A sweeping brush's drive needs its last gear and its output shaft. Heights are from the upper face of a bronze bush, 8 mm in bore and 8 mm long, that stands upright. An acetal pinion of module 0.8 with 12 teeth, a pressure angle of 20 degrees and a profile shift of +0.3 lies 14.4 mm from the bush's axis, from 0.5 to 6.9 mm up. The brush's hub has a hexagon socket, 6.75 mm across flats, from 8.7 to 14.2 mm down, and is held by a central 2.2 mm thread-forming screw that enters up to 4.7 mm. The shaft turns at 196 rpm and carries 0.15 N·m when jammed. Damp air reaches it. Yearly need: 300,000.

The centre distance fixes 24 teeth, with a shift of −0.3 to match the pinion. At 0.15 N·m the mesh carries 0.15 / 0.0096 = 15.6 N. On a 5.4 mm face, with a form factor of 0.3, that is 12 MPa, easy for moulded nylon, which also runs well against acetal.

Wheel and shaft are one piece, so no joint has to carry the torque. Nylon swells in damp air, so the journal is 7.8 mm in the 8 mm bush. A 9.6 mm shoulder rests on the bush's face.

The hexagon is 6.6 mm across flats and 5.5 mm long, filling the socket's depth. A 1.75 mm pilot, 7.3 mm deep, takes the screw from below.

A solid shaft would sink as it cools. A 4 mm core from above and a 12 mm recess in the wheel thin it, and 1.5 mm of material stays between core and pilot.

CAD program (CadQuery, mm):

```python
"""Side gear. z = 0 is the wheel's lower face, 0.6 above the bush's upper face; the shaft points down."""

from math import acos, cos, degrees, pi, radians, sin, tan
import cadquery as cq

DRAFT = 0.6
SMALL_PILOT = 1.75
HEX = 6.6
SIDE_WHEEL = (0.8, 24, -0.3)
BACKLASH = 0.18  # of the module


def polar(radius, angle):
    return radius * cos(radians(angle)), radius * sin(radians(angle))


SIDE_JOURNAL = 7.8  # nylon in the bronze bush of 8, with room to swell


def teeth(module, count, shift):
    """Involute teeth, pressure angle 20 degrees."""
    pitch, alpha = module * count / 2, radians(20)
    base, tip, root = pitch * cos(alpha), pitch + module * (1 + shift), pitch - module * (1.25 - shift)
    thick = module * (pi / 2 + 2 * shift * tan(alpha) - BACKLASH / 2)
    radii = [base + (tip - base) * f for f in (0, 0.1, 0.3, 0.65, 1)]
    halves = [degrees(thick / 2 / pitch + tan(alpha) - alpha - tan(acos(base / r)) + acos(base / r)) for r in radii]
    outline = cq.Workplane("XY").moveTo(*polar(root, -halves[0]))
    for k in range(count):
        angle = 360 * k / count
        up = [polar(r, angle - h) for r, h in zip(radii, halves)]
        down = [polar(r, angle + h) for r, h in zip(radii, halves)][::-1]
        for flank in (up, down):
            outline = (
                outline.lineTo(*flank[0])
                .threePointArc(flank[1], flank[2])
                .threePointArc(flank[3], flank[4])
            )
        outline = outline.lineTo(*polar(root, angle + halves[0]))
        if k < count - 1:
            outline = outline.lineTo(*polar(root, 360 * (k + 1) / count - halves[0]))
    return outline.close()


wheel = teeth(*SIDE_WHEEL).extrude(5.4).faces(">Z").workplane().circle(12 / 2).cutBlind(-2.8)

shaft = (
    wheel.faces("<Z").workplane().circle(9.6 / 2).extrude(0.6)
    .faces("<Z").workplane().circle(SIDE_JOURNAL / 2).extrude(5.7)
    .faces("<Z").workplane().circle(SIDE_JOURNAL / 2).extrude(3, taper=1)
    .faces("<Z").workplane().polygon(6, HEX / cos(pi / 6)).extrude(5.5, taper=DRAFT)
    .faces("<Z").workplane().hole(SMALL_PILOT, 7.3)
)

bore = cq.Workplane("XY", origin=(0, 0, 2.6)).circle(4 / 2).extrude(-8.6, taper=DRAFT)

result = shaft.cut(bore)
```
